- Stops an encoder's body from turning with the motor shaft that carries it, yet lets it move along the axis as the motor warms.
- Datum: the motor's axis, in the plane between the two neighbours.
- Motor side: two fixed posts, 10 mm across, with M3 threads at (±36, 0).
- Encoder side: two M3 threads at (0, ±15), in a round nose of 38 mm that stands 2 mm proud of the body.
- Middle: the encoder's shaft, 12 mm across, turns on the axis and passes through this piece.
- Both sets of screw faces lie against this piece, from opposite sides; the encoder's place along the axis follows from its thickness.
- Movement: about 0.2 mm along the axis, plus slight wobble at up to 3,000 rpm.
- Torque to hold: 0.03 N m, without play.
- Room: 90 mm across, except at an earth terminal, level with the post tops and 75 degrees round from one of them, which comes within 40 mm of the axis.
- Quantity: 1,500 a year.

The piece must be stiff in its own plane and soft across it, which is what a flat spring does. I cut it from hard 301 strip, 0.3 mm thick, so the encoder's screw faces lie that far behind the posts. A laser cuts hardened strip without a press tool, and nothing needs bending.

The shape is a square frame, 50 mm outside, with legs 4 mm wide. Ears on two sides reach the posts, and tabs on the other two reach inward to the encoder's screws. Each force path from ear to tab runs round a corner of the frame, some 38 mm of narrow strip, and there are four of them. They bend easily for 0.2 mm along the axis. In the plane, the drag is under half a newton at each post: 0.03 N m over 72 mm.

The window is 42 mm, so the frame passes round the 38 mm nose and flexes freely. Ears and tabs are 8 mm wide to carry the screw heads, and corners are rounded by 2.5 mm to keep fatigue cracks from starting.

CAD program (FreeCAD, mm):

```python
"""Encoder coupling. A flat spring frame: its ears are screwed to the rear housing, its inner tabs to the encoder."""

import math
import FreeCAD as App
import Part
from FreeCAD import Vector

CLEAR = {2.5: 2.9, 3: 3.4, 4: 4.5, 5: 5.5, 6: 6.6}
POST_R = 36
COUPLING_T, COUPLING_SIDE, COUPLING_LEG, COUPLING_TAB = 0.3, 50, 4, 8
ENCODER_SCREW_R = 15


def polar(radius, angle):
    return radius * math.cos(math.radians(angle)), radius * math.sin(math.radians(angle))


def circle_of(diameter, count, start=0):
    return [polar(diameter / 2, start + 360 * i / count) for i in range(count)]


def plate(length, width):
    return Part.makeBox(length, width, COUPLING_T, Vector(-length / 2, -width / 2, 0))


POSTS = circle_of(2 * POST_R, 2)
ENCODER_SCREWS = circle_of(2 * ENCODER_SCREW_R, 2, 90)

window = COUPLING_SIDE - 2 * COUPLING_LEG
coupling = plate(COUPLING_SIDE, COUPLING_SIDE)
coupling = coupling.fuse(plate(2 * POST_R + COUPLING_TAB, COUPLING_TAB))
coupling = coupling.cut(plate(window, window))

tab = Part.makeBox(
    window / 2 - ENCODER_SCREW_R + COUPLING_TAB / 2,
    COUPLING_TAB,
    COUPLING_T,
    Vector(ENCODER_SCREW_R - COUPLING_TAB / 2, -COUPLING_TAB / 2, 0),
)
tabs = [tab.rotated(Vector(0, 0, 0), Vector(0, 0, 1), angle) for angle in (90, 270)]
coupling = coupling.multiFuse(tabs).removeSplitter()

# upright edges at all corners of the outline and the window
corners = [e for e in coupling.Edges if abs(e.CenterOfMass.z - COUPLING_T / 2) < 1e-4]
coupling = coupling.makeFillet(2.5, corners)

for x, y in POSTS + ENCODER_SCREWS:
    coupling = coupling.cut(Part.makeCylinder(CLEAR[3] / 2, COUPLING_T + 2, Vector(x, y, -1)))

result = coupling
Part.show(result)
```
